In a robot's wrist, a belt pulley drives the input of a reducer through this short shaft. The reducer's hub is its only support.

Everything counts outward from the hub's face:
- Hub: 20 mm bore, 30 mm deep, blind, with a keyway for a 6 × 6 × 20 key.
- Lip seal: for a 25 mm shaft, from 1 to 8 mm. It keeps the reducer's grease off the belt.
- Pulley: 20 mm bore, the same keyway, from 21 to 47 mm. It slides on from outside and must stay put.
- Cover: its inside is 53.8 mm away.

The motor can give 38 N m at most, and the belt then pulls sideways with 1.25 kN at the pulley's middle. Speed is about 3,000 rpm, both ways. We need 300 a year.

The belt pulls 34 mm outside the hub, so it bends the shaft with 1,250 × 0.034 = 43 N m. At the 20 mm neck in the hub's mouth that is 54 MPa. 42CrMo4 leaves ample reserve for the belt's set tension.

The shaft is 79 mm long and turned in two chuckings. Its inner 28 mm sits in the hub. A 25 mm collar follows, which butts on the hub's face, carries the seal and gives the pulley its shoulder. At 3.9 m/s a lip would wear a soft track, so the collar is hardened and plunge-ground, which leaves no spiral to pump grease out.

The two 20 mm journals are ground, and each has a keyway 3.5 mm deep. A circlip groove just outside the pulley holds it. The end stops 51 mm from the hub, clear of the cover.

The two journals differ in fit. The inner one is 0.012 mm over size, so it is pressed into the hub. At that size the pulley would have to be pressed on too, and it must slide, so the outer journal is 20 h6, from the collar to the end.

The part in build123d (millimetres):

```python
"""Stub shaft, along z. The hub's face lies at z = 96, and outward is +z."""

from collections import namedtuple
from functools import cache
from build123d import *

Bearing = namedtuple("Bearing", "bore outside width")
LEAD_IN = 0.5
SNUG = 0.012
KEY = 6
KEY_LENGTH = 20
KEY_SUNK = 3.5
SHAFT_CLIPS = {20: (19, 1.3, 4, 2.6, 2, 4, 3.6), 45: (42.5, 1.85, 6.7, 4.7, 2.5, 5, 5.6)}  # DIN 471: groove, its width, lug, back, hole, lug's width, gap
B6204 = Bearing(20, 47, 14)
PULLEY_WIDTH = 26
CROSS_END = 147
CROSS_KEYS = (38, 130)
CROSS_PULLEY = 117
FORK_GAP = 100
STUB_FROM = 68
INPUT_5_SEAL = (25, 42, 7)
CUT = Mode.SUBTRACT


def facing(origin, normal, across):
    return Location(Plane(origin=origin, x_dir=across, z_dir=normal))


def contour(steps, side):
    """(radius, z) points along steps (diameter, from, to); side 1 outside, -1 in a bore. Every proud edge has a lead-in."""
    points = []
    for k, (d, start, end) in enumerate(steps):
        for z, way, other in ((start, 1, steps[k - 1] if k else None), (end, -1, steps[k + 1] if k + 1 < len(steps) else None)):
            proud = d > 0 and (other is None or side * (d - other[0]) > 2.5 * LEAD_IN and min(end - start, other[2] - other[1]) > 4)
            points += [(d / 2 - side * LEAD_IN, z), (d / 2, z + way * LEAD_IN)][::way] if proud else [(d / 2, z)]
    return points


def lathe_section(outside, bore):
    """The half section of a turned piece, from the steps of its outside and of its bore."""
    with BuildSketch(Plane.XZ) as section:
        Polygon(*contour(outside, 1), *contour(bore or [(0, outside[0][1], outside[-1][2])], -1)[::-1], align=None)
    return section.sketch


def cut_keyways(d, middles):
    with Locations(*[facing((d / 2 - KEY_SUNK, 0, z), (1, 0, 0), (0, 0, 1)) for z in middles]):
        add(key_shape(2 * KEY), mode=CUT)


@cache
def key_shape(height):
    with BuildPart() as key:
        with BuildSketch():
            SlotOverall(KEY_LENGTH, KEY)
        extrude(amount=height)
    return key.part


def diameter_at(steps, z):
    return next(d for d, start, end in steps[0] if start <= z <= end)


def keyed_shaft(steps, keys):
    with BuildPart() as shaft:
        revolve(lathe_section(*steps), Axis.Z)
        for z in keys:
            cut_keyways(diameter_at(steps, z), [z])
    return shaft.part


CROSS_GROOVE = CROSS_PULLEY + PULLEY_WIDTH
JOURNAL = B6204.bore + SNUG
PULLEY_JOURNAL = B6204.bore - SNUG  # 20 h6, so that the pulley slides on
SHAFT_END = [(SHAFT_CLIPS[20][0], CROSS_GROOVE, CROSS_GROOVE + SHAFT_CLIPS[20][1]), (PULLEY_JOURNAL, CROSS_GROOVE + SHAFT_CLIPS[20][1], CROSS_END)]
STUB_COLLAR = FORK_GAP + 3 - INPUT_5_SEAL[2]
STUB_STEPS = [(JOURNAL, STUB_FROM, STUB_COLLAR), (INPUT_5_SEAL[0], STUB_COLLAR, CROSS_PULLEY), (PULLEY_JOURNAL, CROSS_PULLEY, CROSS_GROOVE), *SHAFT_END], []
STUB_KEYS = STUB_FROM + 14, CROSS_KEYS[1]


@cache
def make_stub_shaft():
    return keyed_shaft(STUB_STEPS, STUB_KEYS)


result = make_stub_shaft()
```
